- Lifting point on a welded rail carriage, for setting it on its track and taking it off.
- Four stand on the flat tops of two end beams, each 120 mm wide, directly over the joints with the long beams.
- The carriage with its lift tables weighs up to 1,800 kg. It hangs from a spreader, so the pull is vertical. Two lugs may have to carry it all: 8.8 kN each.
- Shackles with 16 mm pins.
- A deck comes down to 165 mm above the beams in service, so keep the lug under 100 mm high.
- It stays on the car for life, indoors.
- 80 a year.

Two lugs may take the whole weight, so each is sized for 8.8 kN. A 12 mm S355 plate with a 20 mm hole leaves 14 mm of steel above the hole and 24 mm on each side. The section beside it sees 8,800 / (2 × 24 × 12) = 15 MPa, and the shackle's pin presses with 8,800 / (16 × 12) = 46 MPa. Both leave a wide margin for a jerk on the crane.

The crown is a 24 mm radius round the hole. From it the flanks fall at 45 degrees to a foot 100 mm long, which spreads the pull along the weld. The toes stay about 8 mm high, because a sharp tip would burn away in welding.

The hole's middle is 24 mm above the beam and the whole lug only 48 mm high, far below the lowered deck. Laser cutting makes outline and hole in one go.

CAD program (build123d, mm):

```python
"""Lifting lug. Its flanks fall at 45 degrees from the round crown to blunt toes."""

import math
from build123d import *

SLING_L, SLING_R, SLING_T, SLING_HOLE = 100, 24, 12, 20  # lifting lugs on the end beams


def level(z):
    return Plane.XY.offset(z)


def holes(plane, d, points, depth):
    """Round holes from a plane, against its normal, in the part being built."""
    with BuildSketch(plane) as circles:
        with Locations(*points):
            Circle(d / 2)
    extrude(circles.sketch, amount=-depth, mode=Mode.SUBTRACT)


peak, half = SLING_R * (1 + math.sqrt(2)), SLING_L / 2
with BuildPart() as lug:
    with BuildSketch() as face:
        Polygon((-half, 0), (half, 0), (half, peak - half), (0, peak), (-half, peak - half), align=None)
        fillet(face.vertices().sort_by(Axis.Y)[-1], SLING_R)
    extrude(amount=SLING_T)
    holes(level(SLING_T), SLING_HOLE, [(0, SLING_R)], SLING_T)

result = lug.part
```
